When a small tracked robot crosses a step, the edge can touch its belly between the front and rear tracks. This part, on the robot's right side, lets the frame slide over that edge.

Take x from the robot's middle, y outward from its centre line and z from the deck's top. The part mounts on the outer face of a rail at y 45, which spans z -2 to -16 and has M3 threads at x -34.5 and 12, z -9. Deck flanges begin at x ±53.5 and reach down to z -37 at the pivots, so the sliding surface must lie lower than that. The floor is at z -79.5. Moving bogie parts pass at y 49.5 near both ends.

The loaded robot weighs 25 N, and all of it may rest on this one part; allow ten times that for a bump. Dust and grit. Keep it light. 1,000 a year.

The edge should meet a smooth, broad surface, so I fold the bottom of an upright plate inward into a foot. It is 63 mm long, and its underside is at z -39.5, 2.5 mm below the pivot flanges and still 40 mm above the floor.

Laser-cut and bent 5052 sheet, 3 mm thick, needs no tool of its own and takes the 3 mm inner bend radius. The foot has no holes, as its 8 mm of flat leaves no room for them clear of the bend. The upright part lies flat on the rail, from y 45 to 48, 1.5 mm clear of the moving bogie. It spans x -46 to 49.5, short of both deck flanges.

The upright has no slots. Two, 31 x 7 and 22 x 7 mm, would save weight and leave about 40 mm of sheet across it, in three strips. But a step's edge crosses the foot at one place, so the strips wouldn't share its load evenly, and the one between the slots would be only 10 mm wide. In 2 mm sheet, with 25 N at the foot's inner edge, 12 mm from the middle of the upright, the bending stress would be 45 MPa if that strip took it alone. A bump of ten times that would give 450 MPa, far above the yield near 190. In 3 mm sheet the lever is 12.5 mm, and the strip would still see 208 MPa. Without slots, even at an end of the foot, the load spreads over a width about equal to that lever, and a bump gives about 167 MPa. The plate weighs 25 g, 10 g more than one of 2 mm sheet with slots.

I ask the frame's designer for M3 x 8 screws here instead of M3 x 6, which would hold in only 3 mm of the rail; the longer ones fill its 5 mm. Their heads reach y 51, but lie about 10 mm clear of the bogie along x. The upper edge dips between its two screw ears, where no material is needed.

CAD program (OpenSCAD, mm):

```openscad
// Right skid plate.

$fn = 96;
eps = 0.01;

SHEET = 2;  // of the deck, which lies on the rail
SKID_T = 3;  // 2 mm sheet would yield in a bump
BEND_R = 3;
M3_HOLE = 3.4;
RAIL_H = 14;
RAIL_T = 5;
RAIL_Y = 40;
RAIL_OUT = RAIL_Y + RAIL_T;
RAIL_Z = -SHEET - RAIL_H / 2;
SKID_SCREW_X = [-34.5, 12];
SKID_X = [-46, 49.5];
SKID_FOOT_X = [-34, 29];
SKID_BEND_Z = -33.5;
SKID_FOOT_Y = 34;
SKID_EAR_Z = -4.5;
SKID_DIP_Z = -15;
SKID_TAIL_Z = -10;
SKID_TAIL_LOW = -29;
CORNER_R = 2;

foot_length = SKID_FOOT_X[1] - SKID_FOOT_X[0];

// Points of the arc that rounds corner b between its neighbours a and c.
function rounded_corner(a, b, c, r) =
    let (
        u = (a - b) / norm(a - b),
        v = (c - b) / norm(c - b),
        half = acos(u * v) / 2,
        centre = b + (u + v) / norm(u + v) * r / sin(half),
        first = b + u * r / tan(half) - centre,
        from = atan2(first[1], first[0]),
        turn = sign(cross(v, u)) * (180 - 2 * half),
        steps = ceil($fn * abs(turn) / 360)
    )
    [for (i = [0 : steps])
        centre + r * [cos(from + turn * i / steps), sin(from + turn * i / steps)]];

// Section of a right-angled bend about the origin, from +x to -y,
// with a short lap into the plate at either end.
module bend_section(t = SKID_T, radius = BEND_R) {
    intersection() {
        difference() {
            circle(radius + t);
            circle(radius);
        }
        translate([0, -4 * t]) square(4 * t);
    }
    translate([radius, 0]) square([t, eps]);
    translate([-eps, -radius - t]) square([eps, t]);
}

// The upright part of a skid plate, in x and z.
module skid_web() {
    start = SKID_X[0];
    end = SKID_X[1];
    first = SKID_SCREW_X[0];
    second = SKID_SCREW_X[1];
    corners = [
        [SKID_FOOT_X[0], SKID_BEND_Z], [SKID_FOOT_X[1], SKID_BEND_Z],
        [end, SKID_TAIL_LOW], [end, SKID_TAIL_Z],
        [second + 7, SKID_TAIL_Z], [second + 5, SKID_EAR_Z],
        [second - 6, SKID_EAR_Z], [second - 8, SKID_DIP_Z],
        [first + 7.5, SKID_DIP_Z], [first + 6, SKID_EAR_Z],
        [start + 4, SKID_EAR_Z], [start, -12], [start, -21],
        [start + 5, SKID_BEND_Z + 2]
    ];
    n = len(corners);

    difference() {
        // The two corners at the bend stay sharp.
        polygon([
            for (i = [0 : n - 1])
                for (p = corners[i][1] > SKID_BEND_Z + 0.5
                        ? rounded_corner(corners[(i + n - 1) % n], corners[i],
                                         corners[(i + 1) % n], CORNER_R)
                        : [corners[i]])
                    p
        ]);
        for (x = SKID_SCREW_X)
            translate([x, RAIL_Z]) circle(d = M3_HOLE);
    }
}

// The foot of the right skid plate, in x and y.
module skid_foot() {
    hull() {
        for (x = [SKID_FOOT_X[0] + CORNER_R, SKID_FOOT_X[1] - CORNER_R])
            translate([x, SKID_FOOT_Y + CORNER_R]) circle(CORNER_R);
        translate([SKID_FOOT_X[0], SKID_FOOT_Y + CORNER_R])
            square([foot_length, RAIL_OUT - BEND_R - SKID_FOOT_Y - CORNER_R]);
    }
}

union() {
    translate([0, RAIL_OUT + SKID_T, 0])
        rotate([90, 0, 0])
            linear_extrude(SKID_T) skid_web();
    translate([SKID_FOOT_X[0], RAIL_OUT - BEND_R, SKID_BEND_Z])
        rotate([90, 0, 90])
            linear_extrude(foot_length) bend_section();
    translate([0, 0, SKID_BEND_Z - BEND_R - SKID_T])
        linear_extrude(SKID_T) skid_foot();
}
```
